To shut the pleated top of a pool cleaner's debris bag, a clip goes down over it, grips both sides and comes off under two thumbs with at most 30 N an end. The bag's top is 137 mm long and 8.3 mm thick over two sewn-on strips; heights being from a line 5 mm below its top edge, each strip has catches 5 mm wide at ±37 and ±47 mm from the middle, which reach from -3 to +3 mm, rise 0.8 mm and are steep on their lower side. An 8 mm webbing tether must be sewn to the clip, by machines that pierce 1.5 mm of plastic, so that it can't be lost; 30,000 are made a year, for chlorinated water and repeated flexing.

Repeated flexing points to polypropylene, moulded as a U-shaped channel 112 mm long with 1.6 mm walls.

The legs stand 7.7 mm apart at the arch and, with their draft, 7.84 to 8.04 mm at the strips, so they press 0.13 to 0.23 mm into each strip and keep the mouth shut. They run 18.5 mm down from a round arch, which gives them length to spring. Their feet flare to 9.9 mm, the thickness over the catches, so the clip starts on easily.

Four windows in each leg, 6.4 x 8.1 mm, drop over the catches.

On one leg, two wedge-shaped pads stand out 3 mm from the leg's straight face at the foot, which is 2.3 mm beyond its flare. Thumbs under them push the clip up and off. The force is to be tested.

A 1.2 mm tab below the other leg takes the tether's seam, within the needle's limit.

The core runs out through both ends, and two slides form the windows.

The part in CadQuery (millimetres):

```python
"""Closure."""

import cadquery as cq

BORE_DRAFT = 0.55
SIDES = (1, -1)
CLOTH = 0.4
WEBBING = 2
MOUTH = CLOTH + 0.15
HEM_X = MOUTH + CLOTH
CLOSURE_LENGTH, CLOSURE_FOOT, CLOSURE_BOW, THUMB_X = 112, -6.5, 12, 42
CATCH_T = 1.2
CATCHES = [s * THUMB_X + k * 5 for s in SIDES for k in SIDES]
STRIP_X, PINCH, TETHER_SIZE = HEM_X + WEBBING, 0.3, (70, 8)  # at the bow the closure's legs stand PINCH inside the strips' faces; draft leaves less of it lower down, where they squeeze the strips


def closure_windows():
    return (
        cq.Workplane("XZ")
        .workplane(offset=3)
        .pushPoints([(x, 1) for x in CATCHES])
        .rect(6.4, 8.1)
        .extrude(6)
    )


def closure_arch(leg, half_length):
    """A bow on two mirrored legs; leg runs from the foot up to the bow."""
    r = leg[-1][0]
    return (
        cq.Workplane("YZ")
        .polyline(leg)
        .threePointArc((0, CLOSURE_BOW + r), (-r, CLOSURE_BOW))
        .polyline([(-y, z) for y, z in leg[-2::-1]], includeCurrent=True)
        .close()
        .extrude(half_length, both=True)
    )


def closure_channel():
    """The room between the closure's legs, which flare at their feet."""
    r = STRIP_X + CATCH_T - PINCH
    leg = [(STRIP_X + WEBBING, CLOSURE_FOOT), (r + 0.17, CLOSURE_FOOT + 1.8), (r, CLOSURE_BOW)]
    return closure_arch(leg, CLOSURE_LENGTH / 2 + 3)


r, foot = STRIP_X + CATCH_T - PINCH + 1.6, CLOSURE_FOOT
part = closure_arch(
    [(r + 0.9, foot), (r + 0.8, foot + 1.7), (r + 0.15, foot + 2.3), (r, CLOSURE_BOW)],
    CLOSURE_LENGTH / 2,
)
part = part.intersect(
    cq.Workplane("XY", origin=(0, 0, foot)).rect(CLOSURE_LENGTH, 30).extrude(30, taper=2)
)

for s in SIDES:  # thumb pads: wedges round the windows
    pad = (
        cq.Workplane("XY", origin=(s * THUMB_X, 0.5 - r, foot))
        .moveTo(0, -(3.2 + 0.5) / 2)
        .rect(21, 3.2 + 0.5)
        .workplane(offset=7 - foot)
        .moveTo(0, -(0.3 + 0.5) / 2)
        .rect(20, 0.3 + 0.5)
        .loft()
    )
    part = part.union(pad)

tab = (  # sewing tab for the tether
    cq.Workplane("XY", origin=(-THUMB_X, STRIP_X + WEBBING + 0.6, foot))
    .rect(14, 1.2)
    .extrude(-TETHER_SIZE[1] - 0.5, taper=BORE_DRAFT)
)
part = part.union(tab).cut(closure_channel())
for turn in (0, 180):
    part = part.cut(closure_windows().rotate((0, 0, 0), (0, 0, 1), turn))

result = part
```
